One upright panel carries the electronics of a floor-cleaning robot. Seen from the front, with x from the robot's middle and z from the floor, it is screwed with M4 to two posts at x ±203.5, z 195 and 305. In front it holds two circuit boards on 10 mm standoffs, centred at (−122, 255) and (24, 255), with holes at ±55, ±45 and ±70, ±45 from those centres; a cover with M4 screws at (−179, 190), (95, 190) and (111, 300); and a motor driver at (152 ± 36, 255), also M4. A fuse block hangs behind at (−126 ± 56, 255), M4. All this weighs under 1 kg. The room is x ±220 and z 170 to 330, and the robot must stay light; 1,500 a year.

With less than a kilogram to hold, strength settles nothing; threads and weight do. I choose a flat 4 mm sheet of 5052 aluminium. Four millimetres gives each M4 thread one diameter of depth, so cover, driver and fuse block screw straight in, from either side, without loose nuts behind a crowded panel.

In steel the same sheet would weigh about 1.9 kg; in aluminium it is 0.64 kg. Aluminium is also soft enough for self-clinching standoffs, which are pressed into eight reamed 4.2 mm holes and save eight nuts under the boards.

The panel is 424 x 140 mm, from z 180 to 320, which takes in the post screws at the ends and the cover's lowest screws at z 190. Its four post holes are 4.5 mm, to take up the posts' tolerance. The outline and the plain holes are laser-cut in one pass; reaming and tapping follow. There are no bends, so both faces stay free for parts.

CAD program (build123d, mm):

```python
"""Board panel, drawn lying flat: x is as seen from the front, y is the height above the floor, and z = 0 is the rear face, which lies on the posts."""

import math
from build123d import *

FRAME_T = 4
POSTS = [(203.5, 158), (203.5, -185)]
BOARD_PANEL_Z = (180, 320)
BOARD_PANEL_SCREWS = (195, 305)
POWER_BOARD = (120, 100)
CONTROL_BOARD = (150, 100)
BOARD_Z = 255
BOARD_INSET = 5
POWER_X = -122
CONTROL_X = 24
TOOL_DRIVER_X = 152
FUSE_BLOCK_X = -126
BOARD_COVER_X = -42
BOARD_COVER_LUGS = [(-137, -65), (137, -65), (153, 45)]
UNIT_SIZES = {"computer": (100, 76, 42), "wheel driver": (100, 76, 32), "tool driver": (60, 100, 30), "fuse block": (100, 50, 30), "safety relay": (72, 30, 40), "pump": (90, 40, 45), "valve": (30, 24, 45), "contactor": (44, 32, 55), "fuse": (40, 20, 22), "diode": (40, 20, 22)}
ADD = Mode.ADD
CUT = Mode.SUBTRACT
FLOOR = Plane.XY


def both(points):
    """Each point and its mirror image."""
    return [(s * p[0], *p[1:]) for p in points for s in (1, -1)]


def shifted(points, by):
    return [(p[0] + by[0], p[1] + by[1], *p[2:]) for p in points]


def rect(x0, x1, y0, y1, r=0):
    return [(x0, y0, r), (x1, y0, r), (x1, y1, r), (x0, y1, r)]


def outline(corners):
    """A sketch from corners (x, y) or (x, y, radius)."""
    points, stops, edges = [Vector(*c[:2]) for c in corners], [], []
    for k, p in enumerate(points):
        a, b = (points[k - 1] - p).normalized(), (points[(k + 1) % len(points)] - p).normalized()
        r, half = corners[k][2] if len(corners[k]) > 2 else 0, math.radians(a.get_angle(b)) / 2
        stops.append((p + a * r / math.tan(half), p + (a + b).normalized() * r * (1 / math.sin(half) - 1), p + b * r / math.tan(half)) if r else (p,))
    for here, after in zip(stops, stops[1:] + stops[:1]):
        if len(here) == 3:
            edges.append(Edge.make_three_point_arc(*here))
        if (after[0] - here[-1]).length > 1e-6:
            edges.append(Edge.make_line(here[-1], after[0]))
    face = Face(Wire(edges))
    return face if face.normal_at().Z > 0 else -face


def pad(corners, start, end, on=FLOOR, draft=0, mode=ADD):
    """Extrudes an outline from start to end above a plane; with draft it narrows on the way."""
    face = on.offset(start) * outline(corners)
    return extrude(face if end > start else -face, amount=abs(end - start), taper=draft, mode=mode)


def pegs(points, d, start, end, on=FLOOR, draft=0, mode=ADD):
    """Round bosses from start to end above a plane; with draft they narrow on the way."""
    height, way = abs(end - start), on.z_dir * math.copysign(1, end - start)
    planes = [Plane(on.from_local_coords((x, y, start)), on.x_dir, way) for x, y in points]
    tip = d / 2 - height * math.tan(math.radians(draft))
    return add([Solid.make_cone(d / 2, tip, height, p) if draft else Solid.make_cylinder(d / 2, height, p) for p in planes], mode=mode)


def holes(points, d, start, end, on=FLOOR, draft=0):
    pegs(points, d, start, end, on, draft, CUT)


def ears(kind, at=(0, 0)):
    return shifted(both([(UNIT_SIZES[kind][0] / 2 + 6, 0)]), at)


def board_holes(size):
    return both([(size[0] / 2 - BOARD_INSET, s * (size[1] / 2 - BOARD_INSET)) for s in (1, -1)])


def board_posts():
    """Places on the board panel are (x, y)."""
    return shifted(board_holes(POWER_BOARD), (POWER_X, BOARD_Z)) + shifted(board_holes(CONTROL_BOARD), (CONTROL_X, BOARD_Z))


def board_cover_screws():
    return shifted(BOARD_COVER_LUGS, (BOARD_COVER_X, BOARD_Z))


def board_panel_taps():
    return board_cover_screws() + ears("tool driver", (TOOL_DRIVER_X, BOARD_Z)) + ears("fuse block", (FUSE_BLOCK_X, BOARD_Z))


with BuildPart() as panel:
    pad(rect(-212, 212, *BOARD_PANEL_Z, 5), 0, FRAME_T)
    holes(both([(POSTS[0][0], z) for z in BOARD_PANEL_SCREWS]), 4.5, 0, FRAME_T)
    holes(board_posts(), 4.2, 0, FRAME_T)
    holes(board_panel_taps(), 4, 0, FRAME_T)

result = panel.part
```
